We lift a 280 kg engine block between two upright side plates; you design the plate, which must serve on either side. Distances run forward from the tool face and up or down from the tool axis.

A moving jaw holds it with four M12 screws, 74.5 and 101.5 mm forward, at 8 mm up and 220 mm down. It carries two block pins, each on an M12 screw from outside: one 409 mm forward and 165 mm down, one 579 mm forward and 127 mm down.

Each plate takes half the block, 1.4 kN, and half of a 3 kN clamp that presses the block down on the pins. The jaw closes with up to 990 N, which reaches the block only through the pins and so bends the plate sideways. Keep it light, as it counts against payload. 800 a year.

Seen from the side the plate is deep, so the downward load is easy: 2.9 kN on a beam 136 mm deep gives about 10 MPa where the moment at the narrow part is highest. The sideways load sets the thickness. With 990 N at the pins, some 392 mm from the nearest jaw screw, a 25.4 mm plate springs about 1.2 mm and sees 18 MPa. At half that thickness it would spring eight times as far.

I rout it from 6061-T6 plate. The root is about 263 mm high to reach all four jaw screws, then the top edge slopes down to the beam and runs straight to the tip, 94 mm below the tool axis. I put no lug on it: nothing on the gripper would fasten there, and one 49 mm high with a 17.5 mm hole would be about 0.12 kg of dead weight on each plate.

All holes go straight through and nothing is countersunk, so the same piece fits left and right.

The model, in CadQuery:

```python
"""Fork plate."""

import math
import cadquery as cq

CLEAR = {3: 3.4, 4: 4.5, 5: 5.5, 6: 6.6, 8: 9, 10: 11, 12: 13.5, 16: 17.5, 20: 22, 24: 25}


def corners(wide, high):
    return [(wide / 2, -high / 2), (wide / 2, high / 2), (-wide / 2, high / 2), (-wide / 2, -high / 2)]


def outline(circles):
    """The face inside a band laid anticlockwise round the circles."""
    pairs = list(zip(circles, [*circles[1:], circles[0]]))
    normals = [math.atan2(b[1] - a[1], b[0] - a[0]) - math.acos((a[2] - b[2]) / math.dist(a[:2], b[:2])) for a, b in pairs]
    rim = lambda c, t: (c[0] + c[2] * math.cos(t), c[1] + c[2] * math.sin(t))
    band = cq.Workplane("XY").moveTo(*rim(circles[-1], normals[-1]))
    for k, a in enumerate(circles):
        sweep = (normals[k] - normals[k - 1]) % math.tau - math.tau * (a[2] < 0)
        band = band.lineTo(*rim(a, normals[k - 1])).threePointArc(rim(a, normals[k] - sweep / 2), rim(a, normals[k]))
    return band.close()


FORK_THICK = 25.4
RAIL_MID = -106
JAW_MID = 88
JAW_SCREWS = corners(27, 228)
FORK_PLATE = [(66, -229, 6), (650, -216, 6), (650, -100, 6), (232, -80, -14), (117, 22, 6), (66, 22, 6)]  # along the tool, up
BLOCK_PINS = [(579, -127), (409, -165)]
FORK_PLATE_HOLES = [(JAW_MID + u, RAIL_MID + v) for u, v in JAW_SCREWS]

result = (
    outline(FORK_PLATE)
    .extrude(FORK_THICK)
    .faces(">Z")
    .workplane(origin=(0, 0, FORK_THICK))
    .pushPoints(FORK_PLATE_HOLES + BLOCK_PINS)
    .hole(CLEAR[12])
)
```
